Each of a quadcopter's two 2.4 GHz aerials is a limp coaxial lead, 0.8 mm thick, whose last 31 mm does the receiving and must stand straight and well clear of the craft. What holds it up is pushed 6 mm into a nylon socket with gripping rings at one end and closed by a stock soft cap for 3 mm tube at the other. It strikes the ground in most crashes and has to recover without tools, and with two on a craft 1000 are used a year.

A stiff tube would snap or lever its socket off, so I use polyurethane (TPU), which folds in a crash and springs back. It is soft enough for the socket's rings to bite into.

The cap sets the outside diameter at 3 mm. A 0.5 mm wall leaves a 2 mm bore, in which the 0.8 mm lead slides freely. Tube of this section is sold by the metre, so the part is only cut to length.

The length is 52.5 mm. The socket takes 6 mm, and the aerial's tip stops 2 mm below the upper end. Its receiving part then starts 52.5 - 2 - 31 = 19.5 mm up, which is 13.5 mm beyond the socket's mouth.

The part in CadQuery (millimetres):

```python
"""Antenna tube."""

import cadquery as cq

TUBE_D, TUBE_WALL, TUBE_L = 3, 0.5, 52.5
outer = TUBE_D
bore = TUBE_D - 2 * TUBE_WALL
height = TUBE_L

result = cq.Workplane("XY").circle(outer / 2).circle(bore / 2).extrude(height)
```
